A cabinet door needs something to close against and to latch behind; the control panel above it needs the same backing at both side edges, where a palm may push the stop button with 100 N. Take the door's or panel's edge and its front face as datum. Both have edge flanges 16 mm deep. The surrounding front wall is 1.5 mm thick, and its opening starts 1.5 mm outside the edge, with flat land out to 30 mm. The lock's cam is 18 mm wide, turns in a plane 18 mm behind the front face, and its tip ends 3 mm inside the door's edge. Three per machine make 450 a year.

Door and panel have flanges of one depth, so one piece can serve all three places. It is a Z of 1.5 mm DC01, laser cut and bent, 60 mm long, and small enough to tumble.

- Its foot lies on the back of the front wall and is welded there.
- The web stands 2.5 mm outside the door's edge, 1 mm back from the opening, so the flange passes freely.
- The shelf faces the flange at 16 mm and reaches 14 mm inward. Its back is at 17.5 mm, which leaves the cam 0.5 mm of play and 11 mm of overlap.
- If only the foot's far edge were welded, 100 N at a 25 mm lever over 60 × 1.5² / 6 = 22.5 mm³ gives 111 MPa, below the steel's yield of about 140 MPa.

CAD program (build123d, mm):

```python
"""Door strike."""

from build123d import *

Z = Vector(0, 0, 1)


def both(size, middle=0):
    return middle - size, middle + size


SHEET = 1.5
GAP = 1.5  # round the door and the panel
DOOR_D = 16


def outline(plane, corners):
    """A sketch through corners (x, y) or (x, y, radius)."""
    with BuildSketch(plane) as sketch:
        Polygon(*[c[:2] for c in corners], align=None)
        for r in {c[2] for c in corners if len(c) > 2}:
            fillet([sketch.vertices().sort_by_distance((*c[:2], 0))[0] for c in corners if c[2:] == (r,)], r)
    return sketch.sketch


def legs(points):
    """Along each leg of a line, and to its left."""
    ways = [(Vector(*b[:2]) - Vector(*a[:2])).normalized() for a, b in zip(points, points[1:])]
    return ways, [Z.cross(way) for way in ways]


def section(plane, points, t):
    """Bent sheet seen on edge: one skin runs through the points, the metal lies to their left. The inside radius is t, or a point's third number."""
    ways, lefts = legs(points)
    near, far = [points[0]], [tuple(Vector(*points[0]) + lefts[0] * t)[:2]]
    for k, point in enumerate(points[1:-1]):
        r, inward = (*point[2:], t)[0], ways[k].cross(ways[k + 1]).Z > 0
        mitre = (lefts[k] + lefts[k + 1]) * (t / (1 + lefts[k].dot(lefts[k + 1])))
        near.append((*point[:2], r + t * inward))
        far.append((*tuple(Vector(*point[:2]) + mitre)[:2], r + t * (not inward)))
    return outline(plane, [*near, points[-1], tuple(Vector(*points[-1]) + lefts[-1] * t)[:2], *far[::-1]])


def bent(plane, points, t, span):
    """That section, from one end of span to the other along the plane's normal."""
    extrude(section(plane.offset(span[0]), points, t), span[1] - span[0], plane.z_dir)


PLAN = Plane.XY

with BuildPart() as strike:
    bent(PLAN, [(-14, DOOR_D), (GAP + 1, DOOR_D), (GAP + 1, SHEET), (24, SHEET)], SHEET, both(30))

result = strike.part
```
